- Takes the elbow drive's torque to the bridge that carries a robot's forearm.
- Datum: elbow axis and the drive's output face; x is negative toward the bridge.
- Output: spigot 20 mm in diameter, 1.5 high; six M4 threads on a 32 mm circle.
- Bridge: its end face is level with the output face, from x −35.5 to −45.5 and 38 wide. Along its middle, at x −40.5, it has M4 threads at y ±8; two 4 mm dowels stand 4.5 mm out there at y ±15.
- A flat loom of 4.9 x 1.7 mm comes out of the drive's centre and turns into the bridge 37.7 mm from the axis.
- A cover is held by two M2.5 screws on a 30 mm circle, 60° either side of +x. Its outer skin is 8.7 mm from the output face.
- Peak torque: 70 N m.
- Yearly need: 200.

There are 8.7 mm for cheek and cover together, so the cheek is a 5 mm plate of 6061-T6 with every head countersunk.

The two dowels, 30 mm apart, can take the whole torque: 70 / 0.030 = 2,330 N each, or about 150 MPa on the 3.8 mm of each 4.02 mm hole that bears. The M4 screws beside them only clamp. At the output six M4 screws share 70 / (6 × 0.016) = 730 N each, and a 20.02 mm bore centres the plate on the spigot.

The loom needs a way through the most useful metal. A slot 5.5 mm wide runs from the bore and ends 4.8 mm before the plate's edge, so the two legs beside it stay joined. At x −30, where the plate is about 39 mm wide, the peak bends it with some 56 MPa.

The bore and the dowel holes are cut from the inner face in one setting, since their distance sets where the forearm stands. A 22 mm radius round the axis leaves metal for the cover's M2.5 threads.

The part in CadQuery (millimetres):

```python
"""Elbow drive cheek."""

import math
import cadquery as cq

CLEAR = 4.5  # for M4
SUNK = 2.24  # head of an ISO 10642 screw, in diameters
EASE = 0.3
LOCATE = 0.02

# the drive
pilot_bore = 20 + LOCATE
output = (32, 4, 6)  # bolt circle, thread, screws
slot = 1.7 + 1.5 + 1.7 + 0.6  # the loom's way between two of the output's screws

GROOVE_LINE = 2.2

# the fork: its bridge lies toward -x of the drive
thick = 5
radius = 22
near, far = 35.5, 45.5  # the bridge's near and far face
y0, y1 = -19, 19  # the cheek's edges there
screws = (4, 8)  # thread, distance from the middle
dowels = (4, 15)  # diameter, distance from the middle
cover = (2.5, 30)  # thread of the cover's screws, and their circle

edge = []
for y, turn in ((y0, 1), (y1, -1)):  # tangents from the bridge's near corners to the round end
    a = math.atan2(y, -near) + turn * math.acos(radius / math.hypot(near, y))
    edge.append((radius * math.cos(a), radius * math.sin(a)))

cheek = (
    cq.Workplane("XY")
    .moveTo(*edge[0])
    .lineTo(-near, y0)
    .lineTo(2 - far, y0)
    .lineTo(-far, y0 + 2)
    .lineTo(-far, y1 - 2)
    .lineTo(2 - far, y1)
    .lineTo(-near, y1)
    .lineTo(*edge[1])
    .threePointArc((radius, 0), edge[0])
    .close()
    .extrude(-thick)
)

middle = -(near + far) / 2
end = near + GROOVE_LINE + 3

# pilot and dowel holes, with a lead-in
cheek = (
    cheek.faces(">Z")
    .workplane(origin=(0, 0, 0))
    .cskHole(pilot_bore, pilot_bore + 2 * EASE, 90)
    .pushPoints([(middle, -dowels[1]), (middle, dowels[1])])
    .cskHole(dowels[0] + LOCATE, dowels[0] + LOCATE + 2 * EASE, 90)
)

# cable way
cheek = cheek.cut(
    cq.Workplane("XY").center(-end / 2, 0).slot2D(end, slot).extrude(-thick)
)

# screws in the output, the bridge and the cover
pcd, m, count = output
cheek = (
    cheek.faces("<Z")
    .workplane(origin=(0, 0, -thick))
    .polarArray(pcd / 2, 180 / count, 360, count)
    .cskHole(CLEAR, SUNK * m, 90)
    .pushPoints([(middle, -screws[1]), (middle, screws[1])])
    .cskHole(CLEAR, SUNK * screws[0], 90)
    .polarArray(cover[1] / 2, -60, 120, 2)
    .hole(cover[0])
)

result = cheek
```
